- Carries a barcode scanner's holder beside each of four upright posts of 75 mm square tube.
- Datum: the post's centre. The holder's upright M8 screw stands at (97, 152) on one post, (112, 130) on another and (112, 152) on two. On two of the posts the layout is mirrored.
- The holder is 3 mm thick, turns about its screw for aiming, and rests flat on this part. The screw is M8 × 12, from above.
- Load: a light scanner, and 150 N when a fitter leans on it.
- The post is steel, and is coated after all its fittings are on.
- 400 a year.

Four positions and two hands could mean four different parts. One flat plate does for all: it has all three M8 holes, threaded right through, and is turned over for the mirrored posts.

It is laser-cut from 8 mm S235, tapped, and welded to the post along a 56 mm edge. From there it runs out diagonally to a pad round the holes. With 3 mm of holder above it, the 12 mm screw fills the full 8 mm of thread.

The narrowest section, near the post, is about 45 mm wide. A 150 N push at the farthest hole, 142 mm away, gives 150 × 142 / 480 = 44 MPa, well within mild steel. No gusset is needed, so both faces stay flat and either can be the top.

CAD program (build123d, mm):

```python
"""Scanner arm."""

from build123d import *

BEAM_W = 75
SCANNER_IN = [(97, 152), (112, 130), (112, 152), (112, 152)]
ARM_T = 8
WAY = {"x": Vector(1, 0, 0), "y": Vector(0, 1, 0), "z": Vector(0, 0, 1)}
ORIGIN = [(0, 0)]


def across(axis, at):
    """The sketch plane square to an axis: its coordinates are the other two, in the order x, y, z."""
    return Pos(WAY[axis] * at) * Location({"x": Plane.YZ, "y": Plane.XZ, "z": Plane.XY}[axis])


def discs(d, points=ORIGIN):
    with BuildSketch() as s:
        with Locations(*points):
            Circle(d / 2)
    return s.sketch


def polygon(points, r=0):
    face = Face(Wire.make_polygon(points))
    return face.fillet_2d(r, face.vertices()) if r else face


def pad(sketch, axis, a, b, mode=Mode.ADD):
    extrude(sketch.moved(across(axis, min(a, b))), amount=abs(b - a), dir=WAY[axis], mode=mode)


def cut(sketch, axis, a, b):
    pad(sketch, axis, a, b, Mode.SUBTRACT)


x, y = max(SCANNER_IN)
with BuildPart() as p:
    pad(polygon([(-28, BEAM_W / 2), (28, BEAM_W / 2), (x + 20, y - 40), (x + 20, y + 20), (x - 40, y + 20)]), "z", -ARM_T / 2, ARM_T / 2)
    cut(discs(8, sorted(set(SCANNER_IN))), "z", -ARM_T, ARM_T)

result = p.part
```
